Two micro servos swing the arms of a classroom robot, and this piece holds them back to back under the robot's deck. From the common arm axis and the centre plane: the servos' ears seat 24.1 mm out on each side, their bodies (22.6 × 12 mm, centred 5.4 mm behind the axis) reach 16 mm inward from there, and their M2 screws lie 8.6 mm ahead of and 19.4 mm behind the axis, at its height; two M3 standoffs from the deck end 16.2 mm above the axis, 2.8 mm behind it and 7.7 mm either side of centre. Servo leads must rise behind the standoffs, the robot's two side plates slant in over the piece and meet on the centre plane 13.6 mm ahead of the axis, where their lower edges are down to 12 mm above it, a sensor board lies 18 mm below the axis, each servo can stall at 0.13 N m, and the yearly need is 3,000.

Both servos need parallel seats 48.2 mm apart and one level seat above them, which is a channel: 2 mm 5052-H32, cut by laser, with two walls folded down. The standoff and servo threads are cut after bending, so they line up across the folds.

Each wall has a slot 22.9 mm wide for the servo body, 0.15 mm clear at either end and open at the bottom. The wall can therefore end 6.3 mm below the axis, well above the sensor board. The ears lie on its outer face. At stall the two screws, 28 mm apart, each take 0.13/0.028 = 4.6 N, little for five turns of M2.

The web is notched front and rear to a strip 14.5 mm wide in the middle. The rear notch lets the servo leads up, and the front one clears the side plates, which dip below the web there. One stalled servo twists that strip with 130 N mm, which over 14.5 × 2²/3 = 19 mm³ gives 7 MPa.

The model, in FreeCAD:

```python
"""Servo bracket.

x counts to the rear from the wheel axle, which lies 62 mm behind the arm axis, and y to the right from the centre plane.
The heights among the constants count up from the axle, 0.3 mm below the arm axis; in the solid, z = 0 is the web's underside, 14.2 mm above the arm axis.
"""

import FreeCAD as App
import Part
from FreeCAD import Vector

LEFT, RIGHT = -1, 1
SIDES = (LEFT, RIGHT)
SHEET, BEND_R = 2, 2
M3 = 3
M2 = 2
DECK_TOP = 46.5
DECK_HOLE_Y = 7.7
DECK_FRONT_X = -59.2
LONG_POST = 28
SERVO_X, SERVO_Z = -62, 0.3
SERVO_L = 22.6
SERVO_W = 12
SERVO_SHAFT_IN = 5.9
EAR_PITCH = 28
SERVO_MID = SERVO_L / 2 - SERVO_SHAFT_IN
EAR_HOLES = (SERVO_MID - EAR_PITCH / 2, SERVO_MID + EAR_PITCH / 2)
CRADLE_HALF, CRADLE_FRONT, CRADLE_REAR, CRADLE_LOW = 24.1, -74.5, -36.5, -6
CRADLE_WEB, CRADLE_NOTCH_HALF = (-65.5, -51), 14
CRADLE_TOP = DECK_TOP - SHEET - LONG_POST


def solid_z(height):
    """The solid's z for a height above the axle."""
    return height - (CRADLE_TOP - SHEET)


def block(x0, x1, half, z0, z1):
    """A box that is symmetric about the centre plane."""
    return Part.makeBox(x1 - x0, 2 * half, z1 - z0, Vector(x0, -half, z0))


def same(a, b):
    return abs(a - b) < 1e-4


def bend_edges(shape, y, z):
    """The edges along x at this distance from the centre plane and this height."""
    return [e for e in shape.Edges if same(abs(e.CenterOfMass.y), y) and same(e.CenterOfMass.z, z)
            and same(e.Length, CRADLE_REAR - CRADLE_FRONT)]


edge, seat = solid_z(CRADLE_LOW), solid_z(SERVO_Z + SERVO_W / 2 + 0.2)
front, rear = (SERVO_X + SERVO_MID + s * (SERVO_L / 2 + 0.15) for s in SIDES)

# Channel: the web with a wall bent down on each side
body = block(CRADLE_FRONT, CRADLE_REAR, CRADLE_HALF, edge, SHEET)
body = body.cut(block(CRADLE_FRONT, CRADLE_REAR, CRADLE_HALF - SHEET, edge, 0))
body = body.makeFillet(BEND_R + SHEET, bend_edges(body, CRADLE_HALF, SHEET))
body = body.makeFillet(BEND_R, bend_edges(body, CRADLE_HALF - SHEET, 0))

# Notches in the web, and the servo's seat in both walls
body = body.cut([
    block(CRADLE_FRONT, CRADLE_WEB[0], CRADLE_NOTCH_HALF, 0, SHEET),
    block(CRADLE_WEB[1], CRADLE_REAR, CRADLE_NOTCH_HALF, 0, SHEET),
    block(front, rear, CRADLE_HALF + 1, edge - 1, seat),
]).removeSplitter()

# Rounded corners of the sheet
web_corners = [e for e in body.Edges
               if same(abs(e.CenterOfMass.y), CRADLE_NOTCH_HALF) and same(e.CenterOfMass.z, SHEET / 2)]
wall_corners = [e for e in body.Edges
                if same(abs(e.CenterOfMass.y), CRADLE_HALF - SHEET / 2) and same(e.Length, SHEET)]
end_corners = [e for e in wall_corners
               if same(e.CenterOfMass.x, CRADLE_FRONT) or same(e.CenterOfMass.x, CRADLE_REAR)]
body = body.makeFillet(2, web_corners + end_corners)
seat_corners = [e for e in body.Edges
                if same(abs(e.CenterOfMass.y), CRADLE_HALF - SHEET / 2) and same(e.Length, SHEET)
                and (same(e.CenterOfMass.x, front) or same(e.CenterOfMass.x, rear))]
body = body.makeFillet(0.5, seat_corners)

holes = [Part.makeCylinder(M3 / 2, SHEET, Vector(DECK_FRONT_X, s * DECK_HOLE_Y, 0)) for s in SIDES]
holes += [Part.makeCylinder(M2 / 2, SHEET, Vector(SERVO_X + x, s * CRADLE_HALF, solid_z(SERVO_Z)), Vector(0, -s, 0))
          for x in EAR_HOLES for s in SIDES]

result = body.cut(holes)
Part.show(result)
```
